- Keeps spray out of a control box, between its folded rim and a flat lid that is opened for service.
- Datum: centre of the box.
- Rim: 94 x 234 mm outside, only 1.5 mm wide.
- Lid: 98 x 238 mm. It stops 2 mm above the rim, on four posts.
- Posts: 8 mm across, at x ±40, y ±110. They must touch the lid directly.
- The seal stays on the lid when this is lifted off.
- Greenhouse humidity, splashes, repeated opening.
- 50 a year.

A folded rim 1.5 mm wide is a poor sealing face: it is narrow, and no folded box is exactly square. The foam has to be soft and a good deal wider than the metal. I use a ring 6 mm wide, 96 x 236 mm outside, so it overlaps the rim by 1 mm outside and stays 1 mm within the lid's edge.

The lid leaves a gap of 2 mm. Foam 3 mm thick is squeezed by a third, which lets it follow small steps at the box's corners.

At that width the ring would run over the posts and hold the lid off them. Four 9 mm circles cut its inner corners away and leave 0.5 mm round each post. Beside them the foam is still 3.5 mm wide and covers the rim with 1 mm on either side.

The lid's M4 screws go down into the posts, inside the ring, so the foam doesn't seal their 4.5 mm holes. Under bare heads, water on the lid would creep down these holes and out over the posts' ends. So I ask the lid's designer for a rubber-faced stainless sealing washer under each head, for M4, 10 mm across and 2 mm thick. Its rubber lies on the lid, and the head presses it down round the hole and in against the screw. The posts still touch the lid. An M4 x 10 screw, through 2 mm of washer and 3 mm of lid, keeps 5 mm of thread in the post, which is enough for a lid.

It is cut by laser as one piece and glued to the lid.

CAD program (FreeCAD, mm):

```python
"""Lid gasket."""

import FreeCAD as App
import Part
from FreeCAD import Vector

SIDES = (-1, 1)  # signs of x and y on either side of the centre
BOX_L = 94
BOX_W = 234
LID_LAP = 2
LID_SCREWS = (80, 220)
BOX_POST_D = 8
GASKET_T = 3
GASKET_W = 6


def rounded_plate(length, width, r):
    """Plate of the gasket's thickness, centred on the origin, with round corners."""
    plate = Part.makeBox(length, width, GASKET_T, Vector(-length / 2, -width / 2, 0))
    corners = [e for e in plate.Edges if e.BoundBox.ZLength > GASKET_T / 2]
    return plate.makeFillet(r, corners)


def holes(points, d):
    """Cylinders that cut round holes through the gasket."""
    return [Part.makeCylinder(d / 2, GASKET_T, Vector(x, y, 0)) for x, y in points]


def grid(pitches, x=0, y=0):
    return [(x + a * pitches[0] / 2, y + b * pitches[1] / 2) for b in SIDES for a in SIDES]


def make_lid_gasket():
    gasket = rounded_plate(BOX_L + LID_LAP, BOX_W + LID_LAP, 2)
    gasket = gasket.cut(rounded_plate(BOX_L + LID_LAP - 2 * GASKET_W, BOX_W + LID_LAP - 2 * GASKET_W, 2))
    gasket = gasket.cut(holes(grid(LID_SCREWS), BOX_POST_D + 1))
    return gasket.removeSplitter()


result = make_lid_gasket()
Part.show(result)
```
